- One of two plates, 31 mm apart, that carry a spur gear stage; this one also holds the gearmotor (11 kg, 450 N m peak).
- Datum: the large gear's axis, y along the skate, z up.
- Large gear at (0, 0): needle bearing 68 outside, 22 wide, 10 kN; about 30 kN if only one of the two rollers that this gear drives takes all the torque.
- Idler pin at (82.5, 0): 22 mm, 17.5 kN.
- Pinion and gearhead at (139.4, 3.5): needle bearing 47 x 17, 9.4 kN; gearhead pilot 80 x 2.5, four M8 screws on a 130 circle at 45 degrees.
- Posts with 12 mm spigots, 4 long, at those four screws and at (-47, -44.5) and (-64, 8.5), each with an M8 screw.
- Room: y -84 to 208, z -55.5 to 72. Cross ribs at y 47 to 77 on both sides come down to z 21, and a bearing seat between them to z 56.5.
- A 16 mm cable bundle passes at (-81, -40.5) and must be held; its bought clip reaches 15 to the side.
- Idler and large-gear bearings are greased from below.
- 600 a year.

Gear centres matter most, so the outline is laser-cut from 20 mm S355 and all three bearing and pin bores are finished in one set-up.

The thickness suits the pinion: an 80 mm recess, 3 deep, centres the gearhead and leaves exactly 17 for the needle bearing behind it.

The upper edge is at z 20 where the plate passes under the ribs. Between them it rises in a hump of 44 radius, to keep metal round the 68 mm bearing. Behind them it rises again to take in the gearhead's upper screws.

Six seats, 12 across and 4.5 deep, locate the posts. They are deeper than the spigots, so the posts' shoulders set the distance.

Two M6 grease nipples sit in notches 4 deep in the lower edge. Drilled ways lead from them to the large gear's bearing and to the idler's. At the front the lower edge steps up to z -30.5, and an M5 thread there, at y -66, holds the cable clip.

The model, in CadQuery:

```python
"""Motor plate, lying flat: x is the brief's y, and y is the height above the floor, which is the brief's z plus 67.5.
The gearmotor's face is at z 0, and the face toward the other plate at z 20."""

import math
import cadquery as cq

RIB_Y = 62
RIB_T = 30
RIB_END_Z = 95.5
WELD_CLIP = 8
ROLLER_D = 135
AXLE_Z = ROLLER_D / 2
NOSE_D = 22
MODULE = 3
PINION_TEETH = 17
IDLER_TEETH = 21
OUTPUT_TEETH = 20
GEAR_TEETH = 35
AXLE_Y = MODULE * (GEAR_TEETH + OUTPUT_TEETH) / 2  # also from the large gear to the idler, as their 34 + 21 teeth make the same 55
MOTOR_Z = 71
MESH = MODULE * (IDLER_TEETH + PINION_TEETH) / 2
MESH_ANGLE = math.degrees(math.asin((MOTOR_Z - AXLE_Z) / MESH))
MOTOR_Y = AXLE_Y + MESH * math.cos(math.radians(MESH_ANGLE))
FRAME_T = 20
FRAME_R = 10
FRAME_LOW = 13
HUMP_R = 44
HUMP_Z = 72
FRAME_TOP = RIB_END_Z - WELD_CLIP  # the other plate passes under the ribs' welded ends; over this one the ribs are lower, and clear it by 1
POST_SPIGOT_D = 12
POST_SEAT = 4.5
POST_SCREWS = [(-47, 23), (-64, 76)]
PINION_BEARING = (35, 47, 17)
IDLER_BEARING = (30, 40, 30)  # K30x40x30 between the ground pin and bore, C 49 kN, C0 69 kN: both meshes add to 35 kN
REDUCTION_BEARING = (52, 68, 22)  # RNA4909, C0 73 kN: about 10 kN on each; if one roller drives alone, about 30 here and 60 in the other plate
NEEDLE_PRESS = 0.035
NIPPLE_NOTCH, NIPPLE_THREAD, GREASE_WAY_D = (16, 4), 8, 3  # grease nipples, sunk in the plates' lower edges
NIPPLE_Z, CAGE_Z = FRAME_LOW + NIPPLE_NOTCH[1], AXLE_Z - (IDLER_BEARING[0] + IDLER_BEARING[1]) / 4
GEARHEAD_PCD = 130
PILOT_D = 80
PILOT_SEAT = 3
P_CLIP_THREAD = 10
STEP_SCREW_Y = -66
STEP_Z = 37
PITCH = {3: 0.5, 4: 0.7, 5: 0.8, 6: 1, 8: 1.25, 10: 1.5, 12: 1.75}
TAP_DRILL = {5: 4.2, 6: 5, 8: 6.8, 10: 8.5, 12: 10.2}
CLEARANCE = {3: 3.4, 4: 4.5, 5: 5.5, 6: 6.6, 8: 9, 10: 11, 12: 13.5}
LEAD_IN = 0.5


def polar(pcd, count, start=0):
    return [on_circle(pcd, start + 360 * k / count) for k in range(count)]


def on_circle(pcd, angle):
    return pcd / 2 * math.cos(math.radians(angle)), pcd / 2 * math.sin(math.radians(angle))


def drill_depth(d, thread):
    return thread + 2.5 * PITCH[d]


def corners(body, *points):
    return body.edges("|Z").filter(lambda e: any(math.dist((e.Center().x, e.Center().y), p) < 1e-3 for p in points))


GEARHEAD_SCREWS = [(MOTOR_Y + y, MOTOR_Z + z) for y, z in polar(GEARHEAD_PCD, 4, 45)]
POSTS = GEARHEAD_SCREWS + POST_SCREWS
REDUCTION_SEAT, PINION_SEAT = REDUCTION_BEARING[1] - NEEDLE_PRESS, PINION_BEARING[1] - NEEDLE_PRESS
FRAME_BORES = [((0, AXLE_Z), REDUCTION_SEAT), ((AXLE_Y, AXLE_Z), NOSE_D)]
AXLE_PLATE_WAYS = {0: AXLE_Z - REDUCTION_BEARING[1] / 2 + GREASE_WAY_D - NIPPLE_Z}
MOTOR_PLATE_WAYS = {**AXLE_PLATE_WAYS, AXLE_Y: CAGE_Z + GREASE_WAY_D - NIPPLE_Z}


def frame_blank(ways):
    """Low where it passes under the ribs, humped between them, and as high as the gearhead's flange behind them."""
    back, top = (v + FRAME_R for v in GEARHEAD_SCREWS[0])
    riser, front = (y - FRAME_R for y, _ in POST_SCREWS)
    shoulder = RIB_Y + RIB_T / 2 + WELD_CLIP
    blank = (
        cq.Workplane("XY")
        .polyline([(riser, FRAME_LOW), (back, FRAME_LOW), (back, top), (shoulder, top), (shoulder, FRAME_TOP), (front, FRAME_TOP), (front, STEP_Z), (riser, STEP_Z)])
        .close()
        .extrude(FRAME_T)
    )
    blank = corners(blank, (riser, FRAME_LOW), (back, FRAME_LOW), (back, top), (shoulder, top), (front, FRAME_TOP)).fillet(FRAME_R)
    blank = corners(blank, (shoulder, FRAME_TOP), (front, STEP_Z), (riser, STEP_Z)).fillet(FRAME_R / 4)
    blank = blank.union(cq.Workplane("XY").center(0, HUMP_Z).circle(HUMP_R).extrude(FRAME_T))
    blank = (
        blank.edges("|Z")
        .filter(lambda e: abs(e.Center().y - FRAME_TOP) < 1e-3 and abs(e.Center().x) < HUMP_R)
        .fillet(WELD_CLIP)
    )
    notches = (
        cq.Workplane("XY")
        .pushPoints([(y, FRAME_LOW) for y in ways])
        .rect(NIPPLE_NOTCH[0], 2 * NIPPLE_NOTCH[1])
        .extrude(FRAME_T)
        .edges("|Z")
        .fillet(FRAME_R / 4)
    )
    return blank.cut(notches)


def in_edge(y, z, d, depth):
    """A drilling up into a frame plate's edge that faces the floor."""
    return cq.Workplane("XZ", origin=(y, z, FRAME_T / 2)).circle(d / 2).extrude(-depth)


bores = (*FRAME_BORES, ((MOTOR_Y, MOTOR_Z), PINION_SEAT))
upper_face = cq.Workplane("XY", origin=(0, 0, FRAME_T))

plate = frame_blank(MOTOR_PLATE_WAYS)
for centre, d in bores:
    plate = plate.copyWorkplane(upper_face).pushPoints([centre]).hole(d)
plate = (
    plate.faces(">Z")
    .edges("%CIRCLE")
    .filter(lambda e: any(abs(2 * e.radius() - d) < 1e-3 for _, d in bores))
    .chamfer(LEAD_IN)
)
plate = plate.copyWorkplane(upper_face).pushPoints(POSTS).cboreHole(CLEARANCE[8], POST_SPIGOT_D, POST_SEAT)
plate = plate.cut(cq.Workplane("XY").center(MOTOR_Y, MOTOR_Z).circle(PILOT_D / 2).extrude(PILOT_SEAT))

# grease ways
for y, depth in MOTOR_PLATE_WAYS.items():
    plate = plate.cut(in_edge(y, NIPPLE_Z, 6, NIPPLE_THREAD))
    plate = plate.cut(in_edge(y, NIPPLE_Z, TAP_DRILL[6], depth))
plate = plate.copyWorkplane(upper_face).pushPoints([(AXLE_Y, CAGE_Z)]).hole(GREASE_WAY_D, FRAME_T / 2)

# blind tapped hole for the P-clip
plate = plate.cut(in_edge(STEP_SCREW_Y, STEP_Z, 5, P_CLIP_THREAD))
plate = plate.cut(in_edge(STEP_SCREW_Y, STEP_Z, TAP_DRILL[5], drill_depth(5, P_CLIP_THREAD)))

result = plate
```
